A rock drill's long steel needs support where it leaves the feed beam. The steel is a 22 mm hexagon, turns at 220 rpm and slides 1110 mm, in water and rock dust.

- It passes a 15 mm nose plate in a notch 36 mm wide, open at the top, with a round end centred on the steel.
- The plate has two M5 threads, 24 mm to each side of the steel's axis.
- Behind the plate, the drill's chuck comes to 27 mm from the plate's outer face at full feed.
- The 32 mm bit is fitted last, ahead of the plate.
- The steel must be able to leave the notch upward for changing.
- This part wears and is replaced on site; 48 a year.

A turning hexagon touches only with its corners, 25.4 mm across, and grit gets in whatever I do. A rolling bearing would not last, so this is a plain hard ring: 42CrMo4, turned, bored, drilled and hardened. The 27 mm bore leaves 0.8 mm round the corners, and its 2 mm chamfers keep them from catching as the steel slides.

A spigot of 35.8 mm sits in the notch's round end and takes the side load downward and to both sides. Toward the notch's open top nothing backs it: there the two screws hold the ring by friction, at 6 kN each and a coefficient of 0.1 up to 1.2 kN, so they must be kept tight. It is 22 mm long, which stays 5 mm clear of the chuck. The flange, 60 by 10 mm, lies on the outside of the plate with its two holes.

To change a steel, one knocks off the bit, takes out two screws, draws the ring off forward, frees the steel from the chuck and lifts it out of the notch.

The model, in CadQuery:

```python
"""Steel guide."""

import cadquery as cq

CLEARANCE = {3: 3.4, 4: 4.5, 5: 5.5, 6: 6.6, 8: 9, 10: 11, 12: 13.5, 16: 17.5, 20: 22}

GUIDE_SCREWS = [(24, 0), (-24, 0)]

flange = (
    cq.Workplane("XY")
    .circle(30)
    .extrude(10)
    .faces("<Z")
    .chamfer(0.5)
    .faces(">Z")
    .chamfer(1)
)

spigot = cq.Workplane("XY").circle(17.9).extrude(-22).faces("<Z").chamfer(1)

result = (
    flange.union(spigot)
    .faces(">Z")
    .workplane(origin=(0, 0, 10))
    .hole(2 * 13.5)
    .edges("%CIRCLE")
    .edges(cq.selectors.RadiusNthSelector(0))
    .chamfer(2)
    .faces(">Z")
    .workplane(origin=(0, 0, 10))
    .pushPoints(GUIDE_SCREWS)
    .hole(CLEARANCE[5])
)
```
